- The last segment of three fingers in a child's prosthetic hand: it presses on the object and holds the ends of the finger's cords.
- All positions are from the end joint's axis; the finger runs toward -y, with the pad toward +z.
- It turns 0 to 70° in a fork 6.4 mm wide inside, with cheeks of 4.3 mm radius. The fork's stop reaches 3.2 mm ahead of the axis, on the back: two beaks, from x = ±3.2 to ±4.8 and down to z = -4.15, with corners of 1.4 mm radius. On the pad side the fork's knurl stands 4.7 mm above the axis, and begins 3.1 mm behind it, or 3.9 mm on the middle finger.
- The joint is a 2 mm pin, fixed in the fork, with two flanged ball bearings, 2 × 5 × 2.3 mm, flange 6.1 × 0.6. Bosses on the fork, 6.1 mm apart, face their inner rings.
- A 0.4 mm tendon arrives at z = 2.2 and a 1.4 mm elastic cord at z = -2.6. The tendon's length is set here, at assembly and after repairs.
- Loads: 68 N in the tendon, a 10 N knock at the end.
- It may reach 20 mm from the axis.
- 90 a year, dry use.

A knot in a 0.4 mm braid cannot be set to length, so the tendon's end is clamped. It is hitched once round an M2 screw and squeezed between the head and a brass insert; the head stops 0.25 mm above the insert. The pocket opens on the back, which leaves the pad whole, and the elastic's knot lies in it too.

The tip is sintered in PA12 on its side, and the bearings' seat is reamed through in one pass, so that both line up.

The tongue is 5.9 mm wide, 0.25 mm clear of each cheek, and the bearings lie flush with its sides. Both cords run in a groove round a core of 3.3 mm radius. That leaves only 0.8 mm of nylon over the bearings, which I want to watch in the first load test.

Two flats, cut where the fork passes, stop the joint when straight and at 70°. Back and pad have a fullness of 4, where 2 is an ellipse, so that the flats reach far enough into the corners.

The stop for the straight joint covers both of the fork's beaks, on 1.9 mm². The knock, 10 N × 17 mm on a lever of 3.5 mm, presses there with 49 N: about 26 MPa, where PA12 yields near 48 MPa. A rounder back, with a fullness of 2.3, would leave only 0.5 mm² against the beaks, and about 100 MPa.

The stop at 70° also needs a change to the fork. The tendon, 68 N on a lever of at least 3.5 mm, presses the flat there with about 72 N, 3.3 mm from the axis. On the fork's knurl it would meet only the points of the first row: about 0.7 mm² and 100 MPa, and with a pad as round as 2.3 only 0.4 mm² and 180 MPa. On the middle finger, where the knurl begins farther back, it would miss them at 70° and go on to about 73°. I have therefore asked the fork's designer for a plain, level land in place of the first knurls: 4.65 mm above the axis, from 3 to 4 mm behind it, and 6.4 mm wide. The two then meet on about 2.5 mm², with about 29 MPa, and at 70° on all three fingers. Until the fork has that land, this stop is too weak.

The body reaches 17 mm from the axis, is 11 mm wide at most, and tapers to a rounded end for picking up small things.

CAD program (FreeCAD, mm):

```python
"""Fingertip."""

import math
import FreeCAD as App
import Part
from FreeCAD import Vector

GAP = 0.2  # the recess for a bearing's flange is so much wider than the flange
INSERT_WALL = 1.0  # a heat-set insert is so much wider than its thread
TIP = 17
END_R = 4.3
END_IN = 3.2
END_CORE = 3.3
END_RANGE = 70
END_STOP = 3.2
FORK_PLAY = 0.25
CLAMP_Y = -9.6
CLAMP_Z = -1.7
TIP_WAYS = [(1.2, (-2.9, 2.5), (-6.8, -2.3)), (1.5, (-3.2, -2.9), (-5.6, -2.5))]  # of tendon and elastic in a fingertip: diameter, from, to
CLAMP_POCKET = 4.8
TIP_ROWS = [(-0.06, 10, -4.3, 4.3), (0.2, 11, -4.5, 5), (0.45, 10.8, -4.3, 5.1), (0.68, 9.5, -3.8, 4.4), (0.86, 7.2, -2.9, 3.2), (0.96, 4.2, -1.7, 1.8), (1, 1, -0.4, 0.4)]
END_BEARING = (2, 5, 2.3)
END_FLANGE = (6.1, 0.6)
PRESS = 0.04


def rod(d, start, end):
    run = Vector(*end) - Vector(*start)
    return Part.makeCylinder(d / 2, run.Length, Vector(*start), run)


def plate(half, corners):
    """From x = -half to half, with (y, z) corners."""
    points = [Vector(-half, y, z) for y, z in corners]
    return Part.Face(Part.makePolygon(points + points[:1])).extrude(Vector(2 * half, 0, 0))


def turned(profile):
    """A body of revolution about z, from (radius, z) corners."""
    points = [Vector(r, 0, z) for r, z in profile]
    return Part.Face(Part.makePolygon(points + points[:1])).revolve(Vector(0, 0, 0), Vector(0, 0, 1), 360)


def bore(d, depth, lead, through=False):
    """A hole from z = 0 down, with a lead-in at its mouth, or at both if it goes through."""
    r = d / 2
    floor = [(r, lead - depth), (r + lead, -depth)] if through else [(r, -depth)]
    return turned([(0, 0), (r + lead, 0), (r, -lead), *floor, (0, -depth)])


def spline(points, first, last):
    """A cubic spline through points at parameters 0, 1, 2..., with the given slopes at its ends."""
    n = len(points)
    poles = [points[0], points[0] + first / 3, *points[1:-1], points[-1] - last / 3, points[-1]]
    for _ in range(40):  # settles the inner poles
        for k in range(1, n - 1):
            before = 1 / 4 if k == 1 else 1 / 6
            after = 1 / 4 if k == n - 2 else 1 / 6
            poles[k + 1] = (points[k] - poles[k] * before - poles[k + 2] * after) / (1 - before - after)
    curve = Part.BSplineCurve()
    curve.buildFromPolesMultsKnots(poles, [4] + [1] * (n - 2) + [4], [float(k) for k in range(n)], False, 3)
    return curve.toShape()


def section(y, width, back, palm, fullness, count, step):
    """A closed outline across y. Fullness of the back and of the palm side: 2 is an ellipse, 8 nearly square."""
    points = []
    for k in range(count):
        across, up = math.sin(2 * math.pi * k / count), -math.cos(2 * math.pi * k / count)
        n = fullness[0 if up < 0 else 1]
        reach = (abs(across) ** n + abs(up) ** n) ** (-1 / n)
        u, w = across * reach, up * reach
        points.append(Vector(width * u / 2, y, back + (palm - back) * (w + 1) / 2))
    slopes = [(points[k - 2] - points[k - 1] * 8 + points[(k + 1) % count] * 8 - points[(k + 2) % count]) / 12 for k in range(count)]
    runs = [[k % count for k in range(start, start + step + 1)] for start in range(step // 2, count, step)]
    return Part.Wire([spline([points[k] for k in run], slopes[run[0]], slopes[run[-1]]) for run in runs])


def limb(rows, back, pad):
    """A digit's body through rows (y, width, back, pad)."""
    return Part.makeLoft([section(y, w, z0, z1, (back, pad), 24, 6) for y, w, z0, z1 in rows], True, False, False, 8)


def flanged_seats(half, bearing, flange):
    """Along x, for two flanged bearings whose outer faces are at x = +-half."""
    shoulder = half - flange[1]
    seats = bore(bearing[1] - PRESS, 2 * shoulder, 0.15, True)
    seats = seats.rotated(Vector(0, 0, 0), Vector(0, 1, 0), 90).translated(Vector(shoulder, 0, 0))
    return seats.multiFuse([rod(flange[0] + GAP, (side * shoulder, 0, 0), (side * half, 0, 0)) for side in (-1, 1)])


def clamp_pocket():
    """Its flat floor is z = 0. The tendon is hitched round the screw and pinched between head and insert; the elastic's knot lies behind."""
    r, y = CLAMP_POCKET / 2, CLAMP_POCKET / 2
    slot = Part.Wire([
        Part.Arc(Vector(-r, 0, 0), Vector(0, -r, 0), Vector(r, 0, 0)).toShape(),
        Part.LineSegment(Vector(r, 0, 0), Vector(r, y, 0)).toShape(),
        Part.Arc(Vector(r, y, 0), Vector(0, y + r, 0), Vector(-r, y, 0)).toShape(),
        Part.LineSegment(Vector(-r, y, 0), Vector(-r, 0, 0)).toShape(),
    ])
    pocket = Part.Face(slot).extrude(Vector(0, 0, -5))
    hole = bore(2 + INSERT_WALL, 4.5, 0.15).rotated(Vector(0, 0, 0), Vector(1, 0, 0), 180)
    return pocket.fuse(hole)


def fingertip(length):
    half, clear = END_IN - FORK_PLAY, END_R + 0.3

    # where the middle segment passes; its two ends are the joint's stops
    turn = App.Rotation(Vector(0, 0, 1), END_RANGE + 0.7)
    flank = [turn.multVec(Vector(reach, clear, 0)) for reach in (12, 0)]
    far, near = [Vector(-8, p.x, p.y) for p in flank]
    stop = Vector(-8, -END_STOP, -math.sqrt(clear ** 2 - END_STOP ** 2))
    swing = Part.Wire([
        Part.Arc(stop, Vector(-8, -clear, 0), near).toShape(),
        Part.LineSegment(near, far).toShape(),
        Part.LineSegment(far, Vector(-8, 8, -8)).toShape(),
        Part.LineSegment(Vector(-8, 8, -8), Vector(-8, -END_STOP, -8)).toShape(),
        Part.LineSegment(Vector(-8, -END_STOP, -8), stop).toShape(),
    ])

    tip = limb([(-share * length, *sizes) for share, *sizes in TIP_ROWS], 4, 4)  # square enough for both stops to meet the fork
    tip = tip.cut(Part.Face(swing).extrude(Vector(16, 0, 0)))

    # tongue
    tongue = rod(2 * (END_R - 0.1), (-half, 0, 0), (half, 0, 0))
    tongue = tongue.fuse(plate(half, [(0, -3.7), (0, 2), (-5, 2), (-5, -3.7)])).removeSplitter()
    tip = tip.fuse(tongue).removeSplitter()

    # groove for both cords
    groove = plate(0.85, [(-4.5, 6), (-4.5, 2), (-2.6, 1), (-2.6, CLAMP_Z), (-3.4, CLAMP_Z), (-3.4, -6), (6, -6), (6, 6)])
    tip = tip.cut(groove.cut(rod(2 * END_CORE, (-1, 0, 0), (1, 0, 0))))

    for d, start, end in TIP_WAYS:
        tip = tip.cut(rod(d, (0, *start), (0, *end)))
    tip = tip.cut(clamp_pocket().translated(Vector(0, CLAMP_Y, CLAMP_Z)))
    tip = tip.cut(flanged_seats(half, END_BEARING, END_FLANGE))
    return tip.removeSplitter()


result = fingertip(TIP)
Part.show(result)
```
